- Takes the torch-rotation drive into a robot's wrist; turned by a 20-tooth pulley at a quarter of its speed.
- Datum: the outer face of a ball bearing's inner ring, 15.2 mm across. The outer ring lies level with it and stands still.
- Shaft: 8 mm, 7 mm long from the datum, with a 2 x 2 x 6 mm key whose top is 4.8 mm from the axis, and an M3 thread in its end. Washer for that screw: 12 mm across, 1 mm thick.
- Belt: HTD 3M, 6 mm wide; track from 2 to 9 mm. The small pulley guides it on both sides.
- Free room: 44 mm round the axis; a cover lies 13 mm from the datum.
- 2 N·m at peak, reversing; 1,120 rpm.
- 400 pieces a year.

A quarter of the speed from 20 teeth means 80, 75.6 mm across the tips. One 80 mm flange on the inner side is enough, since the small pulley guides the belt on both sides. It also leaves 4 mm to the surrounding room.

Axial length is short, so there is no room for a hub with set screws. The key carries the torque instead: 2 N·m at 4 mm is 500 N, on 0.8 x 4 mm of key flank about 160 MPa, which 6061-T6 bears. The bore is broached for it.

A step 14 mm across and 0.5 mm high rests on the bearing's inner ring and keeps the flange off the standing outer ring. At the other end the washer lies in a well 12.5 mm wide and 1.5 mm deep. The shaft stops 0.5 mm short of it, so the M3 screw really clamps the pulley against the bearing. The whole is 9 mm long, turned, grooved on the mill from the open end, and anodised.

The part in FreeCAD (millimetres):

```python
"""J6 pulley."""

import math
import FreeCAD as App
import Part
from FreeCAD import Vector

WIDE_WASHER = (3.2, 12, 1)


def keyway(width, top, length):
    """A keyway toward +x, up to top from the axis."""
    return Part.makeBox(top, width, length, Vector(0, -width / 2, 0))


BELT_PITCH = 3
GROOVE_D = 2
GROOVE_DEPTH = 1.25
PULLEY_FLANGE = 1.5
PULLEY_KEY, PULLEY_KEY_TOP, PULLEY_WELL = (2, 6), 4.8, 1.5  # DIN 6885 key of an 8 shaft, its top from the axis, and the well of the washer
PULLEY_KEYWAY = (PULLEY_KEY[0], PULLEY_KEY_TOP + 0.2)

# Hub, flange and teeth in a row from z = 0
count, bore, hub, width = 80, 8, (14, 0.5), 7
chamfer = 0.3
outside = round(count * BELT_PITCH / math.pi - 0.76, 2)
flange = max(math.ceil(outside + 4), hub[0] + 2)
teeth = (hub[1] + PULLEY_FLANGE, hub[1] + PULLEY_FLANGE + width)

# The profile (radius, z): up the outside, then down the bore
hub_r, flange_r, outside_r = hub[0] / 2, flange / 2, outside / 2
bore_r, well_r = bore / 2, (WIDE_WASHER[1] + 0.5) / 2
end = teeth[1]
well_z = end - PULLEY_WELL
profile = [
    (hub_r - chamfer, 0),
    (hub_r, chamfer),
    (hub_r, hub[1]),
    (flange_r - chamfer, hub[1]),
    (flange_r, hub[1] + chamfer),
    (flange_r, teeth[0] - chamfer),
    (flange_r - chamfer, teeth[0]),
    (outside_r, teeth[0]),
    (outside_r, end - chamfer),
    (outside_r - chamfer, end),
    (well_r + chamfer, end),
    (well_r, end - chamfer),
    (well_r, well_z),
    (bore_r + chamfer, well_z),
    (bore_r, well_z - chamfer),
    (bore_r, chamfer),
    (bore_r + chamfer, 0),
]
points = [Vector(r, 0, z) for r, z in profile]
section = Part.Face(Part.makePolygon(points + points[:1]))
wheel = section.revolve(Vector(0, 0, 0), Vector(0, 0, 1), 360)

# Belt grooves with a round bottom, open toward the outside
r = GROOVE_D / 2
bottom = outside_r - GROOVE_DEPTH
z = teeth[0]
a, b = Vector(bottom + r, r, z), Vector(bottom + r, -r, z)
c, d = Vector(bottom + 4, -r, z), Vector(bottom + 4, r, z)
groove = Part.Face(Part.Wire([
    Part.Arc(a, Vector(bottom, 0, z), b).toShape(),
    Part.LineSegment(b, c).toShape(),
    Part.LineSegment(c, d).toShape(),
    Part.LineSegment(d, a).toShape(),
])).extrude(Vector(0, 0, width))
grooves = [groove.rotated(Vector(0, 0, 0), Vector(0, 0, 1), k * 360 / count) for k in range(count)]
wheel = wheel.cut(grooves)

wheel = wheel.cut(keyway(*PULLEY_KEYWAY, teeth[1])).removeSplitter()

result = wheel
Part.show(result)
```
